The wrist of a prosthetic hand turns by hand against spring-loaded friction. A stud on the hand passes through a collar on the forearm, and a nut on the stud holds the stack together. This part keeps the turning friction away from the nut.

- Stud: M12, with two opposite flats 10.4 mm apart. The part must turn with it and slide along it.
- On one face: a soft acetal friction washer, 26 mm outside, 12.3 mm bore, 0.5 mm thick. It needs support over its whole area.
- On the other face: a disc spring, 25 mm outside and 12.2 mm bore, pressing with 600 N.
- Friction torque to pass to the stud: about 1.2 N m, in both directions.
- Room: a 27 mm bore round the stack.
- Indoor air and some sweat; 200 a year.

The washer has to pass 1.2 N m to the stud's flats and still slide as the spring settles. A hole with two flats does both, without a separate key. It is 12.3 mm across the round and 10.7 mm across the flats, which leaves 0.15 mm at each flat.

The flats touch near their ends, about 3 mm from the centre line, so each takes roughly 1.2 N m / 6 mm = 200 N. I make the washer 1.5 mm thick to give those edges some area.

The outside is 26 mm, the same as the acetal washer, which is then backed right to its rim and clears the 27 mm bore. The shape is flat, so it is laser-cut from 6061 sheet, tumbled to take off the burr that would score the acetal, and anodised against sweat.

CAD program (build123d, mm):

```python
"""Wrist key washer. Turns with the stud, so that the wrist's friction doesn't reach the nut."""

from build123d import *

LOW = (Align.CENTER, Align.CENTER, Align.MIN)
STUD_FLAT = 5.2
BACK_WASHER = (26, 12.3, 0.5)
KEY_WASHER_T = 1.5
KEY_WASHER_HOLE = (BACK_WASHER[1], STUD_FLAT + 0.15, 2)


def flatted(d, flat, count=1):
    """A round with one flat on +X, or two that face each other."""
    with BuildSketch() as section:
        Circle(d / 2)
        with PolarLocations(flat, count):
            Rectangle(d, d, align=(Align.MIN, Align.CENTER), mode=Mode.SUBTRACT)
    return section.sketch


with BuildPart() as ring:
    Cylinder(BACK_WASHER[0] / 2, KEY_WASHER_T, align=LOW)
    extrude(flatted(*KEY_WASHER_HOLE), KEY_WASHER_T, mode=Mode.SUBTRACT)

result = ring.part
```
